The user sets a monitor arm to the weight of the screen with this screw. It draws a nut toward the rear and so presses a spring with up to 1310 N. Distances run forward from the outer face of the housing's rear wall.

A thrust ball bearing, 6 x 12 x 4.5 mm, lies on the outside of that wall. The screw goes in from the rear, through the bearing and a row of holes, the smallest 6.6 mm. The nut is M6 x 1 and 8 mm long, and can't turn. Its front face travels between 254 mm (light) and 215 mm (heavy). The housing stops it at the heavy end; at the light end the screw must. The cavity ends at 261 mm.

Behind the wall there are 22 mm of room under a removable cap, where the user's hex key comes in. The setting must not drift. 100,000 arms a year.

Everything forward of the head has to pass a 6.6 mm hole, so the shank is 6 mm throughout and the stop for the nut is added last. It is a bought clip in a 4 mm groove near the tip, with its face at 254 mm. The screw is 261 mm long under the head and ends at 256.5 mm, short of the cavity's end.

The load is modest: 1310 N / 20 mm² = 65 MPa in the thread. Bolt steel 23MnB4 suits cold heading and thread rolling, the cheap way to make a long thin screw in this number; only the clip's groove is turned. The nut needs 39 + 8 = 47 mm of thread, so just the last 55 mm is rolled.

The head is 10 mm across and 5 mm high, bears on the thrust bearing and has a socket for a 4 mm key. With 1 mm of pitch, friction in the thread holds the setting.

The model, in CadQuery:

```python
"""Adjusting screw. z = 0 is under the head and the shank runs forward along -z, so the outer face of the housing's rear wall is at z = -4.5.

tail_end (that face) and nut_front (the nut's rear face at the light end) are measured forward from the arm's rear pivot, which lies 21 mm forward of that face.
"""

import math

import cadquery as cq

tail_end = -21
nut_t = 8
nut_front = 225
screw_d = 6
screw_head_d = 10
screw_head_h = 5
screw_key = 4
bearing_t = 4.5
stop_groove = 4
stop_t = 0.7
screw_tip = 2.5
screw_stop = nut_front + nut_t - tail_end + bearing_t  # from under the head to the clip that ends the nut's travel
screw_l = screw_stop + screw_tip

r, root, groove_end = screw_d / 2, stop_groove / 2, -screw_stop - stop_t - 0.05

screw = (
    cq.Workplane("XZ")
    .polyline([(0, -screw_l), (r, -screw_l), (r, groove_end), (root, groove_end), (root, -screw_stop), (r, -screw_stop), (r, 0),
               (screw_head_d / 2, 0), (screw_head_d / 2, screw_head_h), (0, screw_head_h)])
    .close()
    .revolve(360, (0, 0, 0), (0, 1, 0))
)
socket = (
    cq.Workplane("XY", origin=(0, 0, screw_head_h))
    .polygon(6, screw_key / math.cos(math.radians(30)))
    .extrude(-0.75 * screw_key)
)

result = screw.cut(socket)
```
